On top of a small quadcopter, the battery is tied down by a hook-and-loop strap. A rail on each side of the pack anchors one end of it.
- Strap: 13 mm wide; its end folds round the rail and is about 1.6 mm thick.
- Pull: 50 N straight up at mid-length, when a pilot draws it tight.
- The rail stands on a flat plate. Two M2 screws come from below, 36.8 mm apart, and rise 4 mm above their seats.
- The seats are 0.5 mm deep and 4.5 mm wide, from 12.2 to 21.05 mm either side of mid-length, with corners of 1.05 mm radius.
- The pack is 30 mm wide and the rails' centre lines are 37 mm apart; the strap also passes between pack and rail.
- Packs are changed many times a day.
- 6,000 a year, two a machine.

The strap needs a bar with free space beneath it, on two feet that take the screws. The bar is 2.8 mm wide and 2.6 mm high, over a span of 17.6 mm that leaves room beside the 13 mm strap. With 50 N at the middle and the feet free to tip about the screws, 50 × 36.8 / 4 = 460 N mm over the rounded bar's 2.92 mm³, or 158 MPa. Aluminium 7075-T6 bears that easily and holds a small thread well.

The bar's underside is 4.4 mm above the plate, so the folded end threads through. The feet widen to 4.4 mm to fill their seats and to leave 1.2 mm of wall beside each thread. They are tapped right through, 4.2 mm, of which the screws use 4.

The rail is milled lying on its side, so the arch and outer profile are cut in one plane. A small ball cutter rounds the bar's long edges from each side. The rail is then anodised.

The bar's four long edges have a 0.5 mm radius. Over square edges, a strap drawn tight many times a day would fray and could let the pack go. The radius runs over the whole 17.6 mm span, as the strap can slide to either end of it. It costs little strength: a square-edged bar would have 3.15 mm³ and bear 146 MPa.

The model, in CadQuery:

```python
"""Strap rail."""

import cadquery as cq

M2 = 2
RAIL_X = 18.4
RAIL_SEAT = 0.5
RAIL = [(21, -RAIL_SEAT), (21, 3.7), (14.6, 3.7), (11.2, 7)]
RAIL_ARCH = [(8.8, 4.4), (13.2 + RAIL_SEAT, -RAIL_SEAT)]
RAIL_TOP_R, RAIL_BEND_R = 1.5, 1.6  # corners of the top, and of the arch and the feet
RAIL_W, RAIL_WAIST, RAIL_WAIST_X, RAIL_END = 4.4, 2.8, 9.6, 1
RAIL_ROUND = 0.5  # of the bar's long edges, which the strap folds round


def both_y(half):
    """A row of points and its mirror image in y, as one closed outline."""
    return [*half, *((x, -y) for x, y in reversed(half) if y)]


def other_x(row):
    return [(-x, y) for x, y in reversed(row)]


def both_x(half):
    return [*half, *other_x([p for p in half if p[0]])]


def rail_outline():
    return both_x(RAIL)[1:] + other_x(RAIL_ARCH) + RAIL_ARCH + RAIL[:1]


def rail_body(width):
    """The rail's side outline, with its corners rounded, as wide as asked."""
    return (
        cq.Workplane("XZ")
        .polyline(rail_outline())
        .close()
        .extrude(width / 2, both=True)
        .edges("|Y and >Z")
        .fillet(RAIL_TOP_R)
        .edges("|Y")
        .filter(lambda e: 3.6 < e.Center().z < 4.5 and abs(e.Center().x) < 20)
        .fillet(RAIL_BEND_R)
    )


x, w, step = RAIL[0][0], RAIL_W / 2, (RAIL_W - RAIL_WAIST) / 2
plan = [(x, w - RAIL_END), (x - RAIL_END, w), (RAIL_WAIST_X + step, w), (RAIL_WAIST_X, w - step)]
bar_length = 2 * (RAIL_WAIST_X - RAIL_ROUND)  # the round edges end just short of the feet's shoulders
middle = cq.Workplane("XY").box(bar_length, RAIL_W, 20)

bar = (
    rail_body(RAIL_WAIST)
    .edges("|X")
    .filter(lambda e: e.Center().z > 4)
    .fillet(RAIL_ROUND)  # they run on round the arch's corners
    .intersect(middle)
)

footprint = (
    cq.Workplane("XY", origin=(0, 0, -RAIL_SEAT))
    .polyline(both_y(both_x(plan)))
    .close()
    .pushPoints([(-RAIL_X, 0), (RAIL_X, 0)])
    .circle(M2 / 2)
    .extrude(10)
)

rail = (
    rail_body(RAIL_W)
    .intersect(footprint)
    .cut(middle)  # the round-edged bar takes this place
    .union(bar)
)

result = rail
```
